Four limit switches with whiskers stand round the induction coil on our heating head, each on an L-shaped bracket of 4 mm stainless sheet, 50 mm wide. The bracket's foot lies on the head and points inward, 50 mm long from the upright's inner face. The upright is 300 mm high, measured from the foot's underside, with an inside bend radius of 4 mm.

People knock these brackets when they change plates. Allow 100 N at the top, toward or away from the coil, with no lasting bend; a bent bracket moves the switching point. We want a stiffener for the inner side.

Keep clear of the foot's screw heads, which begin 9 mm either side of the centreline, and of the switch's nuts, which begin 10 mm either side. Hot spray reaches everything. Twenty a year.

Without help, the bracket would yield at its bend: 100 N x 290 mm on a 50 x 4 mm section is about 218 MPa, roughly the proof stress of 304.

The rib is a tapered web on the centreline, laser-cut from the same 4 mm stainless 304, so that it welds to the bracket without a mixed joint and does not rust in the spray. It reaches 46 mm along the foot and narrows to 10 mm near the top, as the bending moment does. Just above the foot the joined section has a modulus near 2,500 mm³, and the stress drops to about 12 MPa.

It stops 20 mm below the bracket's top, where little moment is left. The inner corner is cut off by 6 mm to clear the bend's radius. At 4 mm thick it leaves 7 mm to the screw heads and 8 mm to the nuts. The edges are deburred.

CAD program (CadQuery, mm):

```python
"""Probe rib."""

import cadquery as cq

PROBE_LENGTH = 300
PROBE_T = 4

PROBE_FOOT = 50


def make_probe_rib():
    return (
        cq.Workplane("XY")
        .polyline(
            [
                (-6, PROBE_T),
                (0, PROBE_T + 6),
                (0, PROBE_LENGTH - 20),
                (-10, PROBE_LENGTH - 20),
                (4 - PROBE_FOOT, PROBE_T),
            ]
        )
        .close()
        .extrude(PROBE_T)
    )


result = make_probe_rib()
```
